- Closes the open slot on the outside of a cabinet's side rails, so that dust and crumbs stay out and the edge is smooth to the hand.
- Slot: 8.2 mm wide at its mouth, lips 2.1 mm thick, 16.5 mm wide behind them, 9 mm deep in all.
- Slot length: 710 mm, between two corner posts.
- It goes in by hand from the front, with no tool, and stays in when the cabinet is wheeled about.
- Nothing else uses this slot. No load but a passing hand.
- Indoors, dry, always in view.
- Needed: 400 a year.

The cover must snap behind two lips along its whole length, which calls for one constant section. I use extruded PVC slot cover and cut it to 710 mm.

The cap is 11 mm wide and 1 mm thick. It overlaps the 8.2 mm mouth by 1.4 mm on each side and stands only 1 mm proud.

Two legs, 8.1 mm across the outside, centre it with 0.05 mm a side. Below the lips each leg has a barb 0.45 mm proud, so the barbs measure 9.0 mm across. Each must give 0.4 mm to pass the mouth, and the legs are 1 mm thick and free at their ends so that they can flex. The barbs taper toward the tip to lead in, and their upper faces are square to hold. They sit 2.15 mm under the cap, 0.05 mm more than the lip's thickness, so the cap lies close to the rail.

The model, in FreeCAD:

```python
"""Side strip."""

import FreeCAD as App
import Part
from FreeCAD import Vector

DEPTH = 850
PROFILE = 30  # 30 series, slot 8
SLOT = 8.2
SLOT_LIP = 2.1
CORNER_R = 40
POST_Y = DEPTH / 2 - CORNER_R
SIDE_RAIL = 2 * (POST_Y - PROFILE)
STRIP_W, STRIP_T = 11, 1

length = SIDE_RAIL

leg = SLOT / 2 - 0.05
side = [
    (STRIP_W / 2, STRIP_T),
    (STRIP_W / 2, 0),
    (leg, 0),
    (leg, -SLOT_LIP - 0.05),
    (leg + 0.45, -SLOT_LIP - 0.05),
    (leg, -4.5),
    (leg - STRIP_T, -4.5),
    (leg - STRIP_T, 0),
]
outline = [Vector(-length / 2, y, z) for y, z in side + [(-y, z) for y, z in side[::-1]]]
strip = Part.Face(Part.makePolygon(outline + outline[:1])).extrude(Vector(length, 0, 0))

result = strip
Part.show(result)
```
